Please design the face window of a toy robot's head. It should look black until two blue lamps behind it light up.

The datum is the head's centre at ear level. The window in the front shell is 35 mm wide at its broadest and reaches from about 9 mm above to 13.5 mm below. The shell is 1.3 mm thick and curved: at ear level it is 22.4 mm in half width and 26.6 mm deep to the front. The visor goes in from behind and should lie flush.

Two light tubes press on its back, 9 mm to each side and 2.5 mm below the datum; their ends follow the head's curve 2.7 mm under its surface. A screw boss about 5 mm across runs from front to back on the head's centre line, 16.5 mm below the datum.

Expect drops and thumbs. 100,000 a year.

Smoked polycarbonate looks black over a dark inside and passes the lamps' light. It also takes knocks that would crack a clear acrylic. The visor is injection moulded, and the mould's halves shut on the curve of its flange.

The front follows the head's own curve 0.1 mm below the surface, so the shell's edge takes the scratches. It is about 0.1 mm clear of the window all round.

Behind the shell a flange, about 1.4 mm thick, reaches 1 mm past the window's top and bottom and further at the sides. It keeps the visor from coming out forward. The middle is 2.6 mm thick, and its back lies 2.7 mm under the head's surface, where the light tubes hold it. So it needs no screw or cement that would show through.

The bottom flange has a gap 6.7 mm wide at the centre, which clears the screw boss.

The part in build123d (millimetres):

```python
"""Visor."""

import math
from bisect import bisect
from functools import cache
from itertools import accumulate
from build123d import *

X, Y, Z = (1, 0, 0), (0, 1, 0), (0, 0, 1)
FRONT, BACK = -1, 1  # halves that part across y
HEAD_WALL = 1.3
DRAFT = 1.0
SKIN_DRAFT = 2.0
CORE_DRAFT = 0.6  # the flange's edges
HEAD = {
    FRONT: ((-28, 9, 19.5, 2.2), (-24, 13, 22, 2.2), (-19.5, 17, 24, 2.2), (-15, 19.5, 25.2, 2.3), (-9, 21.6, 26.1, 2.4), (0, 22.4, 26.6, 2.4), (5, 22, 26.2, 2.4), (11, 20.2, 24.6, 2.3),
            (17.5, 15.9, 20.5, 2.2), (22, 9.8, 13.5, 2.1), (23.7, 2.5, 3.5, 2)),
    BACK: ((-28, 9, 7, 2.2), (-24, 13, 10.5, 2.2), (-19.5, 17, 14.3, 2.2), (-15, 19.5, 17, 2.2), (-9, 21.6, 19.5, 2.2), (0, 22.4, 21, 2.2), (5, 22, 20.6, 2.2), (11, 20.2, 18.6, 2.2),
           (17.5, 15.9, 14.2, 2.2), (22, 9.8, 8.2, 2.1), (23.7, 2.5, 2.2, 2)),
}
VISOR = ((0, -13.7), (9, -13.1, 40), (16, -10.7, 1), (17.6, 1.4, 1), (14.6, 7.8, 1), (7, 9, 40), (0, 9.1))
VISOR_FLANGE, VISOR_BACK, VISOR_END = 1, HEAD_WALL + 1.4, -12


def steady(rows, count=160):
    """Closely spaced rows on curves that pass through the given ones and never overshoot them."""
    steps = [math.hypot(b[0] - a[0], max(abs(v - u) for u, v in zip(a[1:4], b[1:4]))) for a, b in zip(rows, rows[1:])]
    rates = [[(v - u) / h for u, v in zip(a, b)] for a, b, h in zip(rows, rows[1:], steps)]
    slopes = [rates[0], *([2 * p * q / (p + q) if p * q > 0 else 0 for p, q in zip(a, b)] for a, b in zip(rates, rates[1:])), rates[-1]]
    run, out = [0, *accumulate(steps)], []
    for i in range(count + 1):
        k = min(bisect(run, s := run[-1] * i / count), len(steps)) - 1
        t, h = (s - run[k]) / steps[k], steps[k]
        out.append([(1 + 2 * t) * (1 - t) ** 2 * a + t * (1 - t) ** 2 * h * p + t * t * (3 - 2 * t) * b + t * t * (t - 1) * h * q for a, b, p, q in zip(rows[k], rows[k + 1], slopes[k], slopes[k + 1])])
    return out


def between(table, at):
    """The row of a table at a value of its first column; the end rows hold beyond its ends."""
    k = min(max(bisect(table, at, key=lambda row: row[0]), 1), len(table) - 1)
    a, b = table[k - 1], table[k]
    t = min(max((at - a[0]) / (b[0] - a[0]), 0), 1)
    return [u + t * (v - u) for u, v in zip(a, b)]


def inset_rows(rows, inset):
    """The rows of the surface that lies inset below the given one (above it, if negative)."""
    fine, out = steady(rows), []
    first, last = fine[0][0], fine[-1][0]
    pick = min if inset > 0 else max
    for row in fine:
        at = first + inset + (row[0] - first) * (1 - 2 * inset / (last - first))
        ball = [(between(fine, at + inset * math.sin(k * math.pi / 20)), inset * math.cos(k * math.pi / 20)) for k in range(-9, 10)]
        low, high, top = (way * pick(way * r[i] - off for r, off in ball) for i, way in ((1, -1), (2, 1), (3, 1)))
        rest = between(fine, at)[4:]
        if min(rest[2] - low, high - rest[2], top - rest[3]) > 1:
            out.append([at, low, high, top, *rest])
    return out


def arch(row, slope, skirt, count=16):
    """Points across one row, from one side of the seam over the top to the other, and a skirt beyond the seam."""
    _, low, high, top, n_low, n_high, apex, seam = row
    sides = []
    for edge, n in ((low, n_low), (high, n_high)):
        reach, rise = edge - apex, top - seam
        lean = math.copysign(min(slope * rise, 0.5 * abs(reach)), reach)
        quarter = [(abs(math.cos(k * math.pi / 120)) ** (2 / n), math.sin(k * math.pi / 120) ** (2 / n)) for k in range(61)]
        sides.append([(edge + lean * skirt / rise, seam - skirt), *((apex + (reach - lean * r) * c, seam + rise * r) for c, r in quarter)])
    line = sides[0] + sides[1][-2::-1]
    table = [(s, *p) for s, p in zip([0, *accumulate(map(math.dist, line, line[1:]))], line)]
    ways = [[(q - p) / skirt * table[-1][0] / count for p, q in zip(a, b)] for a, b in (line[:2], line[-2:])]
    return [between(table, table[-1][0] * k / count)[1:] for k in range(count + 1)], ways


@cache
def skin(rows, along, across, pull, inset=0.0, step=3.2, bend=None):
    """Half a sculpted body, lofted through rows (place along, low edge, high edge, top, fullness low and high, apex, seam).
    It has draft for the pull, and runs on past its seam, where the piece is trimmed. bend(place, across, height) shifts the rows' points along it."""
    along, across, pull = map(Vector, (along, across, pull))
    fine = inset_rows(rows, inset) if inset else steady(rows)
    run = [0, *accumulate(math.hypot(b[0] - a[0], max(abs(v - u) for u, v in zip(a[1:4], b[1:4]))) for a, b in zip(fine, fine[1:]))]
    table, count = [(s, *row) for s, row in zip(run, fine)], max(round(run[-1] / step), 12)
    even = [between(table, run[-1] * k / count)[1:] for k in range(count + 1)]
    draft, wires = math.tan(math.radians(SKIN_DRAFT)), []
    for k, row in enumerate(even):
        a, b = even[max(k - 1, 0)], even[min(k + 1, count)]
        steep = min(math.hypot(1, max(abs(b[1] - a[1]), abs(b[2] - a[2])) / (b[0] - a[0])), 2.5)
        points, ways = arch(row, draft * steep, 1.5 + 0.3 * inset)
        up = pull + along * (draft / 2 * (1 - 2 * k / count))
        points = [along * (row[0] + (bend(row[0], u, h) if bend else 0)) + across * u + up * h for u, h in points]
        curve = Edge.make_spline(points, [across * u + up * h for u, h in ways], parameters=list(range(len(points))), scale=False)
        wires.append(Wire([curve, Edge.make_line(points[-1], points[0])]))
    return Solid.make_loft(wires)


def centred(rows):
    """Full rows from those of a symmetric body (place, half width, top, fullness)."""
    return tuple((at, -half, half, top, n, n, 0, 0) for at, half, top, n in rows)


def spot(axis, u, v, h):
    """A point at h along an axis; u and v are the other two coordinates, in the order x, y, z."""
    return Vector(*{X: (h, u, v), Y: (u, h, v), Z: (u, v, h)}[axis])


def contour(points, axis, h, grow=0.0):
    """The edges of a closed outline through corners (u, v) or (u, v, radius), grown outward all round."""
    corners, edges = [Vector(p[0], p[1]) for p in points], []
    hand = math.copysign(1, sum(a.cross(b).Z for a, b in zip(corners, corners[1:] + corners[:1])))
    stations = []
    for k, (here, point) in enumerate(zip(corners, points)):
        before, after = here - corners[k - 1], corners[(k + 1) % len(corners)] - here
        come, go = before.normalized(), after.normalized()
        out_in, out_go = (Vector(w.Y, -w.X) * hand for w in (come, go))
        tip = here + (out_in + out_go) * (grow / (1 + out_in.dot(out_go)))
        turn = math.atan2(come.cross(go).Z, come.dot(go))
        if len(point) < 3 or abs(turn) < 0.02:
            stations.append([tip])
            continue
        half, convex = math.tan(abs(turn) / 2), math.copysign(1, turn * hand)
        r = max(min(point[2], 0.47 * min(before.length, after.length) / half) + grow * convex, 0.1)
        stations.append([tip - come * r * half, tip + (go - come).normalized() * r * (math.hypot(1, half) - 1), tip + go * r * half])
    stations = [[spot(axis, p.X, p.Y, h) for p in station] for station in stations]
    for station, following in zip(stations, stations[1:] + stations[:1]):
        if len(station) == 3:
            edges.append(Edge.make_three_point_arc(*station))
        edges.append(Edge.make_line(station[-1], following[0]))
    return edges


def walled(rims):
    """The solid between outlines that have the same corners."""
    walls = [Face(Wire.make_polygon((a @ 0, a @ 1, b @ 1, b @ 0))) if a.geom_type == GeomType.LINE else Face.make_surface_from_curves(a, b) for foot, top in zip(rims, rims[1:]) for a, b in zip(foot, top)]
    return Solid(Shell([Face(Wire(rims[0])), *walls, Face(Wire(rims[-1]))]))


def prism(points, axis, start, end, draft=DRAFT, grow=0.0, bevel=0.0):
    """An outline drawn out along an axis; it narrows from start to end by the draft, and its end may be bevelled."""
    foot = contour(points, axis, start, grow)
    if not draft:
        return Solid.extrude(Face(Wire(foot)), Vector(axis) * (end - start))
    grow -= abs(end - start) * math.tan(math.radians(draft))
    tops = [(end - math.copysign(bevel, end - start), grow), (end, grow - bevel)] if bevel else [(end, grow)]
    return walled([foot, *(contour(points, axis, *top) for top in tops)])


def both(half):
    """A symmetric outline from the corners of its right half, listed from one end of the centre line to the other."""
    level = lambda p: not p[0] and any(q[0] and q[1] == p[1] for q in half)
    return [*(p for p in half if not level(p)), *((-p[0], *p[1:]) for p in reversed(half) if p[0])]


def oblong(u0, u1, v0, v1, r=0):
    return [(u, v, r) if r else (u, v) for u, v in ((u0, v0), (u1, v0), (u1, v1), (u0, v1))]


def common(a, b):
    return Compound(a.intersect(b).solids())


def head_skin(half, inset=0.0):
    return skin(centred(HEAD[half]), Z, X, (0, half, 0), inset)


@cache
def make_visor():
    with BuildPart() as visor:
        add(common(head_skin(FRONT, 0.1), prism(both(VISOR), Y, VISOR_END, -30, grow=-0.03)))
        add(common(head_skin(FRONT, HEAD_WALL + 0.04), prism(oblong(-25, 25, VISOR[0][1] - VISOR_FLANGE, VISOR[-1][1] + VISOR_FLANGE), Y, VISOR_END, -30, CORE_DRAFT)))
        add([head_skin(FRONT, VISOR_BACK), prism(oblong(-3, 3, -20, VISOR[0][1] - 0.1), Y, -4, -30, -DRAFT)], mode=Mode.SUBTRACT)
    return visor.part


result = make_visor()
```
